A fibre spool stands on the rear deck of a tracked robot between two upright plates, 82 mm apart. Design the plate, preferably one part for both sides.

Positions are x/z in mm: x forward from the robot's front axle, z up from the ground.

- Deck at z = 85.5. Two foot bars, 12 square, take M4 screws at −428/91.5 and −350/91.5.
- Spool axis at −402/268. One side has a gearmotor: 10 pilot, two M2.5 screws 8.5 either side along x. The other has a bearing hub on its outer face: three M3 on a 32 circle from 90°. The spool's axle, 9.6 thick there, passes through the plate to it.
- Guide spindle at −474/240: the same gearmotor pattern on one side, a bush in the pilot hole on the other.
- Guide rods: M4 at −476/294 and −476/260.
- A box stands from x = −307 forward.

The full spool weighs 0.52 kg and the tether pulls with up to 4 N. Expect knocks from rubble. 600 a year.

One part can serve both sides if every plate carries both hole patterns, the motor's and the bearing hub's. A few unused holes cost seconds on the laser and save a second part to stock.

The working loads are small. Knocks matter more, because the plate stands 220 mm above the deck. I take 3 mm 7075-T6, which yields at nearly twice the stress of 6061 and so stays straight after a harder blow.

The outline is a flat polygon with 8 mm corners. It is 102 mm wide at the foot, where it takes both bars, and leans back at the top to reach the guide rods. Its front edge stays 11 mm clear of the box.

A window of 100 x 72 mm with 12 mm corners takes out about 60 g.

The laser cuts the outline. The motors' holes are drilled and their 10.2 mm pilots reamed in a jig, because they set the alignment of spool and spindle.

The model, in CadQuery:

```python
"""Spooler cheek, drawn lying flat: x is the robot's x, y is its height z above the ground, and the thickness runs along z."""

import math
import cadquery as cq

GASKET_T = 0.5
COVER_T = 2
CLEAR = {2: 2.4, 2.5: 2.9, 3: 3.4, 4: 4.5, 5: 5.5, 6: 6.6}  # ISO 273 clearance holes
TUB_TOP = 83
DECK_Z = TUB_TOP + GASKET_T + COVER_T
SMALL_SCREWS = [(-8.5, 0), (8.5, 0)]
SPOOL_AT = (-402, 268)
CHEEK_T = 3
SPOOL_HUB_PCD = 32
GUIDE_RODS = [(-476, 294), (-476, 260)]
SPOOLER_BAR_X = (-428, -350)
SPOOLER_BAR = 12
TRAVERSE_AT = (-474, 240)


def circle_of(pcd, count, start=0):
    """Points evenly spaced on a bolt circle."""
    return [polar(pcd / 2, start + k * 360 / count) for k in range(count)]


def polar(radius, degrees):
    return radius * math.cos(math.radians(degrees)), radius * math.sin(math.radians(degrees))


def shifted(points, by):
    return [(x + by[0], y + by[1]) for x, y in points]


SPOOLER_BARS = [(x, DECK_Z + SPOOLER_BAR / 2) for x in SPOOLER_BAR_X]
SPOOL_HUB_SCREWS = circle_of(SPOOL_HUB_PCD, 3, 90)

window = (
    cq.Workplane("XY")
    .moveTo(-390, 154)
    .rect(100, 72)
    .extrude(CHEEK_T)
    .edges("|Z")
    .fillet(12)
)

cheek = (
    cq.Workplane("XY")
    .polyline([(-440, DECK_Z), (-338, DECK_Z), (-318, 150), (-318, 262), (-362, 306), (-487, 306), (-487, 232), (-460, 190), (-460, 125)])
    .close()
    .extrude(CHEEK_T)
    .edges("|Z")
    .fillet(8)
    .cut(window)
    .pushPoints(GUIDE_RODS + SPOOLER_BARS)
    .circle(CLEAR[4] / 2)
    .cutBlind(CHEEK_T)
    .pushPoints([SPOOL_AT, TRAVERSE_AT])
    .circle(10.2 / 2)
    .cutBlind(CHEEK_T)
    .pushPoints(shifted(SMALL_SCREWS, SPOOL_AT) + shifted(SMALL_SCREWS, TRAVERSE_AT))
    .circle(CLEAR[2.5] / 2)
    .cutBlind(CHEEK_T)
    .pushPoints(shifted(SPOOL_HUB_SCREWS, SPOOL_AT))
    .circle(CLEAR[3] / 2)
    .cutBlind(CHEEK_T)
)

result = cheek
```
